This is the outer edge of a cable tray 2,420 mm long that hangs beside a robot's beam. Measure from the tray's outer edge and from its drive end.

Two cross bars, each 40 mm wide, lie under the tray at its two ends and finish flush with the outer edge. A 2 mm floor sheet is welded in for the first 1,565 mm; beyond that the tray has no floor. A plastic energy chain, 90 mm wide and 40 mm high, lies lengthwise in the tray. Its near side is 28 mm in from the outer edge. In part of the robot's travel it lies beyond the floor, where your piece and its partner on the beam side must carry it and keep it from wandering out.

Chain and cables weigh under 3 kg/m. The tray is welded and painted as one. 30 a year.

Beyond the first 1,565 mm, only the two edge members can hold the chain up, and that decides the section. The chain's side is 28 mm in, so a flat leg of 35 mm reaches 7 mm under it. A 25 mm leg would miss it altogether.

The upright leg is also 35 mm, which makes it an equal stock angle. It stands beside most of the chain's 40 mm height, but 25 mm away from its side.

The legs alone don't keep the chain up. The partner too reaches only 7 mm under it, so with nothing between them a chain that wanders more than 7 mm toward one upright drops off the other leg, into the 76 mm between the two. The floor's designer is therefore asked to lengthen it from 1,565 to the full 2,420 mm, which carries the chain right up to either upright. The tray mustn't be made with the short floor. This angle suits the long one: the sheet lies on the flat leg, which holds it up under the chain's side.

Thickness is 3 mm. The angle bears half the chain (15 N/m), half the floor (11 N/m) and its own weight (15 N/m). Even if only the two end bars held it, 2,340 mm apart, that would bend it by about 41 N/m x 2.34²/8 = 28 N m, or some 30 N/mm². That is little for S235, so the thickness is chosen for easy welding to the thin floor, not for strength.

S235 angle is sawn to 2,420 mm and used as it comes. It needs no holes, since the floor and both bars are welded to it. Folding a sheet of this length would cost more and gain nothing.

CAD program (CadQuery, mm):

```python
"""Outer angle. x = 0 is the tray's outer edge, with +x toward the beam and z up; the drive end is at y = 405."""

import cadquery as cq

TRAY_Y = (-2015, 405)
ANGLE, ANGLE_T = 35, 3

result = (
    cq.Workplane("XZ", origin=(0, max(TRAY_Y), 0))
    .polyline([(0, 0), (ANGLE, 0), (ANGLE, ANGLE_T), (ANGLE_T, ANGLE_T), (ANGLE_T, ANGLE), (0, ANGLE)])
    .close()
    .extrude(max(TRAY_Y) - min(TRAY_Y))
)
```
